A small hole left in the side of a robot's cast shoulder is covered by a flat aluminium plate, and the joint must keep out dust and splashed water and withstand grease from inside. Taken from the hole's centre, the hole measures 24 × 11 mm. The plate is 56 × 19 mm with 9 mm corners and 3 mm thick; it lies in a flat recess 58 × 21 mm. Two M3 screws at 19 mm to each side along the length hold it 0.8 mm off the recess floor. Yearly need: 1,500.

With a screw at each end only, the plate presses least at its middle, beside the hole. The rubber should be narrow there and can be broad at the ends.

The outline matches the plate, 56 × 19 mm, so the gasket is easy to line up in the recess. A window of 28 × 11 mm leaves strips 4 mm wide along the two long sides. Each end stays solid for 14 mm and takes a 3.4 mm screw hole, with 3.3 mm of rubber between hole and window. The window is 2 mm longer than the opening at each end, so no rubber hangs into it there.

Nitrile stands the grease, and at 40 Shore A it is soft enough for the two M3 screws to squeeze. The sheet is 1 mm thick, which the 0.8 mm gap squeezes by a fifth, and one stroke of a steel-rule die cuts outline, window and holes.

CAD program (CadQuery, mm):

```python
"""Oblong gasket."""

import cadquery as cq

GASKET = 1
CLEAR = {3: 3.4, 4: 4.5, 5: 5.5, 6: 6.6, 8: 9, 10: 11}
OBLONG_W = 56
OBLONG_H = 19
OBLONG_SCREWS = 38


def oblong(w, h, r):
    """A rounded rectangle, as thick as the gasket."""
    return cq.Workplane("XY").box(w, h, GASKET, centered=(True, True, False)).edges("|Z").fillet(r)


OBLONG_POINTS = [(-OBLONG_SCREWS / 2, 0), (OBLONG_SCREWS / 2, 0)]
STRIP = 4  # under a flat plate: narrow, so that the plate squeezes it between the screws too

result = (
    oblong(OBLONG_W, OBLONG_H, 9)
    .cut(oblong(28, OBLONG_H - 2 * STRIP, 4))
    .faces(">Z")
    .workplane(origin=(0, 0, GASKET))
    .pushPoints(OBLONG_POINTS)
    .hole(CLEAR[3])
)
```
